This annular part joins the air chamber of a table's floating air spring to the diaphragm ring below it, and it must also end the chamber's rise after 5 mm and its sway after 3 mm. Heights are from the joint with the ring, which has a 2 mm high centring lip of 120 mm bore, six evenly spaced M5 threads on a 110 mm circle and a 102 mm recess holding the diaphragm, whose rim bead stands 1.6 mm above the joint and needs 0.6 mm of squeeze; the chamber, 124 mm outside and 88 mm inside, sits at 8 mm with an O-ring of 88 x 2 mm in its lower edge, and through the middle stands a fixed 64 mm spacer under an 80 mm stop disk at 17 mm, on a 70 mm piston whose covered top is level with the joint. Dry air reaches 0.7 MPa and, on the diaphragm's effective diameter of 80 mm, can drive the lid against the disk with 3.5 kN, the chamber can also sink 5 mm, and 600 are made a year.

Both stops follow from the fixed parts in the middle. A mouth of 70 mm round the 64 mm spacer gives 3 mm of sway, and a lip that ends at 12 mm meets the disk at 17 mm after 5 mm of rise.

The lip is 5 mm thick, so its underside at 7 mm still clears the piston's covering by 2 mm when the chamber has sunk. A 45° web of 5 mm thickens its root. With 3.5 kN on the inner edge, the thin section sees 6 x 3,500 x 3.5/(π x 78 x 5²) = 12 MPa.

I turn the lid from 6061 tube and anodise it. A 119.9 mm spigot centres it in the ring, and one of 87.9 mm, 4 mm high, centres the chamber and carries the O-ring. A groove 1 mm deep takes the diaphragm's bead and squeezes it by the 0.6 mm; next to it lid and ring meet on metal. Six 5.5 mm holes let the screws pass through to the ring.

CAD program (FreeCAD, mm):

```python
"""Chamber lid. Its two spigots centre ring and chamber. Its lip meets the stop disk at the top of the travel, and the spacer at the end of the sway."""

import math

import FreeCAD as App
import Part
from FreeCAD import Vector

SLIP = 0.1
EDGE = 0.5
FINE_EDGE = 0.3
SWAY = 3
RING_D = 124
RUBBER_T = 0.9
BEAD_W = 2.2
BEAD_H = 2.5
BEAD_SQUEEZE = 0.6
BULGE = 1
BEAD_GROOVE_W, BEAD_GROOVE = BEAD_W + BULGE, BEAD_H - BEAD_SQUEEZE - RUBBER_T
RIM_ROOM_D = 102
RIM_D = 120
RIM_LIP = 2
LID_STEP = RIM_LIP + 2 * SLIP
PILOT_H = 4
LID_H = 12
LID_LIP = 5
LID_WEB = 5
SPACER_D = 64
LID_MOUTH = SPACER_D + 2 * SWAY
CHAMBER_BORE = 88
CLAMP_CIRCLE = 110
CLEAR = {3: 3.4, 4: 4.5, 5: 5.5, 6: 6.6, 8: 9}


def circle(d, count, start=0):
    angles = [math.radians(start + k * 360 / count) for k in range(count)]
    return [Vector(d / 2 * math.cos(a), d / 2 * math.sin(a), 0) for a in angles]


CLAMP_SCREWS = circle(CLAMP_CIRCLE, 6)


def half_section(points):
    """A turned piece's outline in radius and height; a square corner may add "fillet" or "chamfer", and its size."""
    corners = [Vector(corner[0], 0, corner[1]) for corner in points]
    edges, starts, ends = [], [], []
    for i, corner in enumerate(points):
        p = corners[i]
        if len(corner) == 2:
            starts.append(p)
            ends.append(p)
            edges.append(None)
            continue
        feature, size = corner[2:]
        a = p + (corners[i - 1] - p).normalize() * size
        b = p + (corners[(i + 1) % len(corners)] - p).normalize() * size
        starts.append(a)
        ends.append(b)
        if feature == "fillet":
            centre = a + b - p
            middle = centre + (p - centre).normalize() * size
            edges.append(Part.Arc(a, middle, b).toShape())
        else:
            edges.append(Part.makeLine(a, b))

    outline = []
    for i, edge in enumerate(edges):
        if edge is not None:
            outline.append(edge)
        outline.append(Part.makeLine(ends[i], starts[(i + 1) % len(starts)]))
    return Part.Face(Part.Wire(outline))


def bead_groove():
    outer, inner = RIM_ROOM_D / 2, RIM_ROOM_D / 2 - BEAD_GROOVE_W
    return half_section([(inner, 0), (outer, 0), (outer, BEAD_GROOVE), (inner, BEAD_GROOVE)])


bore, mouth, r, rim, spigot = CHAMBER_BORE / 2, LID_MOUTH / 2, RING_D / 2, (RIM_D - SLIP) / 2, (CHAMBER_BORE - SLIP) / 2
face, lip = LID_H - PILOT_H, LID_H - LID_LIP
section = half_section([(bore, 0, "fillet", 1), (rim, 0, "chamfer", FINE_EDGE), (rim, LID_STEP), (r, LID_STEP, "chamfer", FINE_EDGE), (r, face, "chamfer", FINE_EDGE), (spigot, face),
                        (spigot, LID_H, "chamfer", EDGE), (mouth, LID_H, "chamfer", EDGE), (mouth, lip, "fillet", 1), (bore, lip, "chamfer", LID_WEB)])
lid = section.revolve(Vector(0, 0, 0), Vector(0, 0, 1), 360)
lid = lid.cut(bead_groove().revolve(Vector(0, 0, 0), Vector(0, 0, 1), 360))
for place in CLAMP_SCREWS:
    lid = lid.cut(Part.makeCylinder(CLEAR[5] / 2, LID_H + 2, place - Vector(0, 0, 1)))

result = lid
Part.show(result)
```
